This middle shell of a 264 g indoor desk robot carries the turning head, hangs the chassis and head motor inside, and wears a stretched sleeve 35 mm high; 10,000 are needed a year. From the centre line and table, front toward −y: a 24 × 5 mm bearing lies at z 64–69 under a plate with three screws at radius 15.6; the motor's 7 mm ears, 31 apart at y 15.5, bear at z 53, and its pinion tops out at y 22.5, z 62.5; chassis posts end at z 54 at (±25, −17.5) and (±19.6, 23.4), and their plate at z 31 has 1.3 mm edge notches in line; the bowl's rebate, radius 38.9, 1.5 deep, with a 5.7 mm rear key, meets it at z 32.5. The head's rear lug, 20° wide at radius 22.6–25, stops at 95° each way, its screws at radius 27.6 are reached from below, and lifting pulls 26 N. The head's 27 mm gear turns on the centre line at z 58–62; its 2.2 mm cable comes down through gear and bearing and is tied up under the deck at y −25.5, z 62.9; its neck, radius 30.5–32, turns 0.6 mm above the deck, and warm air leaves just outside the neck at the back.

The shell has to be a bearing housing, a motor mount and a visible skin at once, so I mould it in ABS in one straight pull. Its outside narrows from radius 39.7 to 36.5 mm, about 5° a side, which lets the sleeve slide on from above and the mould open.

The bearing's bore is 0.15 mm clear all round, with six ribs that the ring crushes by 0.1 mm. A lip of radius 10.6 mm under it touches the outer ring only. Ribs beside the motor's posts reach past its ears with 0.05 mm of gap, and so set the gears' centre distance. A tube 0.7 mm above the pinion keeps it on its shaft.

Two curved ribs on the deck take the lug end on. Two 5 mm holes reach the head's screws as it turns. Four thin ribs inside guide the chassis plate by its notches, and thicker ones brace the chassis posts against the wall.

The part in FreeCAD (millimetres):

```python
"""Waist."""

import math
import FreeCAD as App
import Part
from FreeCAD import Vector

WALL = 2
DRAFT, STRAIGHT_PIN = 0.6, 5.2  # degrees on bosses and ribs; the depth of hole that goes without
SEAM_Z = 32.5  # between bowl and waist
WAIST_R, WAIST_TOP_R, WAIST_BULGE = 39.7, 36.5, 0.25
WAIST_EDGE, DECK_EDGE = 0.5, 1
DECK_Z = 69  # top of the waist
PILOT = 1.6
BOSS = 4.5
BIG_PILOT = 2
BIG_BOSS = 5.5
RIB, ROOT = 1.2, 0.5  # thickness of ribs, and the round in inside corners
CRUSH, CRUSH_RIB, CRUSH_LEAD, FIT_CLEAR = 0.1, 0.8, 0.6, 0.15  # on each side
LAP_H = 1.5
LAP_R = 38.75
LAP_KEY = 6
LID_Z = 31
GUIDE_R = 34.4
GUIDE_T = 0.9
CHASSIS_SCREWS, CHASSIS_POST_Z = ((-25, -17.5), (25, -17.5), (-19.6, 23.4), (19.6, 23.4)), 54
PAN_STOP = 95
BEARING_D = 24
BEARING_W = 5
BEARING_Z = DECK_Z - BEARING_W
OUTER_SHOULDER_R = 10.6
LIP_T = 1.5
RETAINER_SCREW_R = 15.6
MODULE = 0.5
HUB_TEETH = 52
PINION_TEETH = 38
PINION_Y = MODULE * (HUB_TEETH + PINION_TEETH) / 2
SHROUD_R, SHROUD_SPAN, SHROUD_Z = (17.3, 18.5), 210, 57.5  # keeps the leads' loops off the teeth
GUARD_R, GUARD_H, STOP_R, STOP_SPAN, STOP_H = (28.3, 29.7), 2, (22.6, 25), 20, 2.5
STOPS = [180 + side * (PAN_STOP + STOP_SPAN) for side in (-1, 1)]  # azimuths of the deck's two ribs
DECK_VENT_R, DECK_VENT_SPAN, DECK_VENT_W, DECK_VENT_AZIMUTHS = 32.9, 10.5, 1.6, (109, 126, 153, 170)  # each side of the back, under the head's rim
PAN_MOTOR = dict(can=24, high=19, offset=7, pitch=31, ear=7, ear_t=0.8, hole=3, boss=9, boss_h=1.5, shaft=5, long=10, flats=3, flats_l=6, cover=13, cover_out=16)
PAN_MOTOR_Z, FENCE, KEEPER_Z = 53, 1.5, 63.2
PAN_SCREWS = [(side * PAN_MOTOR["pitch"] / 2, PINION_Y - PAN_MOTOR["offset"]) for side in (-1, 1)]
DOME_SCREW_R = 27.6
ACCESS_D, ACCESS_AZIMUTHS = 5, (-110, 110)  # holes in the deck; turning the head brings each dome screw over one
TIE_Y = -25.5
TIE_BAR_Z = 62.9
TIE_BAR = (2.4, 1.5)
TIE_WINDOW = (4, 3.2)
UP = Vector(0, 0, 1)


def polar(r, azimuth):
    return r * math.sin(math.radians(azimuth)), -r * math.cos(math.radians(azimuth))


def heading(angle):
    return math.cos(math.radians(angle)), math.sin(math.radians(angle))


RETAINER_SCREWS = [polar(RETAINER_SCREW_R, 120 * k) for k in range(3)]
ACCESS_HOLES = [polar(DOME_SCREW_R, a) for a in ACCESS_AZIMUTHS]


def corner_round(before, corner, after, radius):
    """Start, middle and end of the arc that rounds a corner between two lines."""
    u, v = (before - corner).normalize(), (after - corner).normalize()
    half = u.getAngle(v) / 2
    inward = (u + v).normalize()
    middle = corner + inward * (radius / math.sin(half) - radius)
    setback = radius / math.tan(half)
    return corner + u * setback, middle, corner + v * setback


def wall_round(wall, z, radius, side):
    """The arc that rounds a curved wall into a level line, from wall to line; side is 1 above the line, -1 below."""
    centre_z = z + side * radius
    reach = math.sqrt((wall.Radius - radius) ** 2 - (centre_z - wall.Center.z) ** 2)
    centre = Vector(wall.Center.x + reach, 0, centre_z)
    outward = (centre - wall.Center).normalize()
    to_line = Vector(0, 0, -side)
    return centre + outward * radius, centre + (outward + to_line).normalize() * radius, centre + to_line * radius


def turned(*corners):
    """A solid of revolution about z through (radius, height) corners; a third figure rounds its corner."""
    points = [Vector(corner[0], 0, corner[1]) for corner in corners]
    bends = []
    for i, corner in enumerate(corners):
        if len(corner) == 3:
            bends.append(corner_round(points[i - 1], points[i], points[(i + 1) % len(points)], corner[2]))
        else:
            bends.append((points[i],))
    edges = []
    for bend, following in zip(bends, bends[1:] + bends[:1]):
        if len(bend) == 3:
            edges.append(Part.Arc(*bend).toShape())
        edges.append(Part.makeLine(bend[-1], following[0]))
    return Part.Face(Part.Wire(edges)).revolve(Vector(0, 0, 0), UP, 360)


def taper(length):
    return abs(length) * math.tan(math.radians(DRAFT))


def boss(d, root, tip, at=(0, 0)):
    """An upright boss with draft, d across at its tip."""
    r = d / 2
    return turned((0, root), (r + taper(tip - root), root), (r, tip), (0, tip)).translated(Vector(*at, 0))


def post(d, root, tip, at):
    """A boss that stands on a flat wall with a rounded root."""
    foot, sunk = d / 2 + taper(tip - root), root - math.copysign(0.2, tip - root)
    return turned((0, sunk), (foot + 1.1 * ROOT, sunk), (foot + 1.1 * ROOT, root), (foot, root, ROOT), (d / 2, tip), (0, tip)).translated(Vector(*at, 0))


def pilot(d, mouth, floor, at=(0, 0)):
    """A cored hole with a lead-in at its mouth. A deep one has draft, and is d across a third of the way in."""
    lead, depth = math.copysign(0.3, floor - mouth), abs(floor - mouth)
    draw = taper(depth) if depth > STRAIGHT_PIN else 0
    return turned((0, mouth), (d / 2 + draw / 3 + 0.3, mouth), (d / 2 + draw / 3, mouth + lead), (d / 2 - 2 * draw / 3, floor), (0, floor)).translated(Vector(*at, 0))


def rectangle(length, width, z):
    x, y = length / 2, width / 2
    return Part.makePolygon([Vector(-x, -y, z), Vector(x, -y, z), Vector(x, y, z), Vector(-x, y, z), Vector(-x, -y, z)])


def rib(length, width, root, tip, at=(0, 0), turn=0):
    """An upright rib with draft, length by width at its tip."""
    grow = 2 * taper(tip - root)
    web = Part.makeLoft([rectangle(length + grow, width + grow, root), rectangle(length, width, tip)], True, True)
    return web.rotated(Vector(0, 0, 0), UP, turn).translated(Vector(*at, 0))


def spoke(at, r0, r1, width, root, tip):
    """A radial rib from radius r0 to r1, on the ray through a point."""
    turn = math.degrees(math.atan2(at[1], at[0]))
    return rib(r1 - r0, width, root, tip, [(r0 + r1) / 2 * v for v in heading(turn)], turn)


def sector(inner, outer, start, end, z, grow=0):
    """The outline of a part of a ring, from one azimuth to another, grown on all sides."""
    inner, outer = inner - grow, outer + grow
    a, b = [math.degrees(math.asin(grow / r)) for r in (inner, outer)]
    middle = (start + end) / 2
    outside = [Vector(*polar(outer, azimuth), z) for azimuth in (start - b, middle, end + b)]
    inside = [Vector(*polar(inner, azimuth), z) for azimuth in (end + a, middle, start - a)]
    return Part.Wire([
        Part.Arc(*outside).toShape(),
        Part.makeLine(outside[-1], inside[0]),
        Part.Arc(*inside).toShape(),
        Part.makeLine(inside[-1], outside[0]),
    ])


def stop(azimuth, root, tip):
    """A curved rib that takes the head's torque on its end."""
    ends = azimuth - STOP_SPAN / 2, azimuth + STOP_SPAN / 2
    return Part.makeLoft([sector(*STOP_R, *ends, root), sector(*STOP_R, *ends, tip, -taper(tip - root))], True, True)


def vents(radius, azimuths, span, width, low, high):
    """Curved slots about the upright axis."""
    return [arc_slot(radius, azimuth - span / 2, azimuth + span / 2, width, low).extrude(Vector(0, 0, high - low)) for azimuth in azimuths]


def crush_rib(root, tip, at):
    """An upright round rib, pointed at the end where the steel comes in."""
    r = CRUSH_RIB / 2
    return turned((0, root), (r, root), (r, tip - math.copysign(CRUSH_LEAD, tip - root)), (r / 4, tip), (0, tip)).translated(Vector(*at, 0))


def arc_slot(radius, start, end, width, z):
    """A curved slot with round ends, from one azimuth to another."""
    def cap(azimuth, side):
        x, y = polar(radius, azimuth)
        dx, dy = heading(azimuth)
        return Vector(x + side * dx * width / 2, y + side * dy * width / 2, z)

    middle = (start + end) / 2
    outside = [Vector(*polar(radius + width / 2, azimuth), z) for azimuth in (start, middle, end)]
    inside = [Vector(*polar(radius - width / 2, azimuth), z) for azimuth in (end, middle, start)]
    return Part.Face(Part.Wire([
        Part.Arc(*outside).toShape(),
        Part.Arc(outside[-1], cap(end, 1), inside[0]).toShape(),
        Part.Arc(*inside).toShape(),
        Part.Arc(inside[-1], cap(start, -1), outside[0]).toShape(),
    ]))


def ear_fence():
    """A rib beside a post; it reaches past the pan motor's ear and so sets the gears' centre distance."""
    ear, tip = PAN_MOTOR["ear"] / 2 + 0.05, PAN_MOTOR_Z - FENCE
    fence = rib(RIB, ear + FENCE - BIG_PILOT, DECK_Z - WALL + ROOT, tip, (0, (ear + FENCE + BIG_PILOT) / 2))
    outline = [(0, tip), (ear + 0.5, tip), (ear, PAN_MOTOR_Z - PAN_MOTOR["ear_t"]), (ear, PAN_MOTOR_Z), (0, PAN_MOTOR_Z), (0, tip)]
    room = Part.Face(Part.makePolygon([Vector(-RIB, y, z) for y, z in outline])).extrude(Vector(2 * RIB, 0, 0))
    return fence.cut(room)


def deck_vents():
    return vents(DECK_VENT_R, [side * a for a in DECK_VENT_AZIMUTHS for side in (-1, 1)], DECK_VENT_SPAN, DECK_VENT_W, DECK_Z - WALL - DECK_EDGE, DECK_Z)


def tie_window():
    """The hole in the deck over the tie's bar."""
    return rib(*TIE_WINDOW, DECK_Z, TIE_BAR_Z + TIE_BAR[1], (0, TIE_Y))


under, seat, lip = DECK_Z - WALL, BEARING_D / 2 + FIT_CLEAR, BEARING_Z - LIP_T
middle = Vector((WAIST_R + WAIST_TOP_R) / 2 + WAIST_BULGE, 0, (SEAM_Z + DECK_Z) / 2)
inner_middle = middle - Vector(WALL, 0, 0)
inner_foot = Vector(WAIST_R - WALL, 0, SEAM_Z)
outer_wall = Part.Arc(Vector(WAIST_R, 0, SEAM_Z), middle, Vector(WAIST_TOP_R, 0, DECK_Z)).toShape().Curve
inner_wall = Part.Arc(Vector(WAIST_TOP_R - WALL + 0.2, 0, under), inner_middle, inner_foot).toShape().Curve

seam_round = wall_round(outer_wall, SEAM_Z, WAIST_EDGE, 1)
deck_round = wall_round(outer_wall, DECK_Z, DECK_EDGE, -1)
under_round = wall_round(inner_wall, under, DECK_EDGE, -1)
seat_round = corner_round(Vector(seat + WALL - 0.2, 0, lip), Vector(seat + WALL - 0.1, 0, under), Vector(WAIST_TOP_R - WALL, 0, under), ROOT)

deck_line = [(seat + 0.4, DECK_Z), (seat + taper(BEARING_W), DECK_Z - 0.4), (seat, BEARING_Z), (OUTER_SHOULDER_R, BEARING_Z), (OUTER_SHOULDER_R, lip),
             (seat + WALL - 0.2, lip)]  # deck and bearing seat
lap_line = [(WAIST_R - WALL + 0.05, SEAM_Z - LAP_H), (LAP_R - 0.05, SEAM_Z - LAP_H), (LAP_R, SEAM_Z)]  # lip
section = [Part.Arc(seam_round[0], middle, deck_round[0]).toShape(), Part.Arc(*deck_round).toShape()]
section += Part.makePolygon([deck_round[2]] + [Vector(r, 0, z) for r, z in deck_line] + [seat_round[0]]).Edges
section += [Part.Arc(*seat_round).toShape(), Part.makeLine(seat_round[2], under_round[2])]
section += [Part.Arc(*reversed(under_round)).toShape(), Part.Arc(under_round[0], inner_middle, inner_foot).toShape()]
section += Part.makePolygon([inner_foot] + [Vector(r, 0, z) for r, z in lap_line] + [seam_round[2]]).Edges
section += [Part.Arc(*reversed(seam_round)).toShape()]
waist = Part.Face(Part.Wire(section)).revolve(Vector(0, 0, 0), UP, 360)

# notch for the bowl's key
waist = waist.cut(Part.makeBox(LAP_KEY, 6, LAP_H, Vector(-LAP_KEY / 2, LAP_R - 3, SEAM_Z - LAP_H)))
guard = turned((GUARD_R[0] - 1, DECK_Z - ROOT), (GUARD_R[1] + 1, DECK_Z - ROOT), (GUARD_R[1] + 1, DECK_Z), (GUARD_R[1], DECK_Z, ROOT), (GUARD_R[1] - 0.1, DECK_Z + GUARD_H),
               (GUARD_R[0] + 0.1, DECK_Z + GUARD_H), (GUARD_R[0], DECK_Z, ROOT), (GUARD_R[0] - 1, DECK_Z))  # guard ring inside the neck
waist = waist.multiFuse([guard] + [stop(azimuth, DECK_Z, DECK_Z + STOP_H) for azimuth in STOPS])
waist = waist.cut([boss(ACCESS_D, DECK_Z + GUARD_H, under, at) for at in ACCESS_HOLES])
waist = waist.multiFuse([crush_rib(BEARING_Z, DECK_Z - 0.5, polar(BEARING_D / 2 - CRUSH + CRUSH_RIB / 2, 60 * k)) for k in range(6)])
keeper = PAN_MOTOR["shaft"] / 2 + 0.4  # a tube over the pinion keeps it on its shaft
tube = turned((keeper, KEEPER_Z), (keeper + RIB, KEEPER_Z), (keeper + RIB + 0.05, under + ROOT), (keeper - 0.05, under + ROOT))
waist = waist.fuse(tube.translated(Vector(0, PINION_Y, 0)))
waist = waist.multiFuse([post(BOSS, under, lip, at) for at in RETAINER_SCREWS])
waist = waist.cut([pilot(PILOT, DECK_Z, lip, at) for at in RETAINER_SCREWS])
for spots, tip in ((CHASSIS_SCREWS, CHASSIS_POST_Z), (PAN_SCREWS, PAN_MOTOR_Z)):
    waist = waist.multiFuse([post(BIG_BOSS, under, tip, at) for at in spots])
    waist = waist.cut([pilot(BIG_PILOT, tip, under, at) for at in spots])
waist = waist.multiFuse([ear_fence().rotated(Vector(0, 0, 0), UP, turn).translated(Vector(*at, 0)) for at in PAN_SCREWS for turn in (0, 180)])
inside = turned((0, LID_Z), (LAP_R - 0.5, LID_Z), (LAP_R - 0.5, SEAM_Z), (WAIST_TOP_R - WALL / 2, DECK_Z), (0, DECK_Z))
waist = waist.multiFuse([spoke(at, math.hypot(*at) + BIG_PILOT, WAIST_R, RIB, under + ROOT, CHASSIS_POST_Z + 2).common(inside) for at in CHASSIS_SCREWS])
waist = waist.multiFuse([spoke(at, GUIDE_R, WAIST_R, GUIDE_T, under + ROOT, LID_Z).common(inside) for at in CHASSIS_SCREWS])
shroud_ends = -SHROUD_SPAN / 2, SHROUD_SPAN / 2
shroud = Part.makeLoft([sector(*SHROUD_R, *shroud_ends, SHROUD_Z),
                        sector(*SHROUD_R, *shroud_ends, under + ROOT, taper(under + ROOT - SHROUD_Z))], True, True)
waist = waist.fuse(shroud)
waist = waist.fuse(rib(TIE_WINDOW[0] + 2 * TIE_BAR[1], TIE_BAR[0], under + ROOT, TIE_BAR_Z, (0, TIE_Y)))
waist = waist.cut(tie_window())
waist = waist.cut(deck_vents())

result = waist.removeSplitter()
Part.show(result)
```
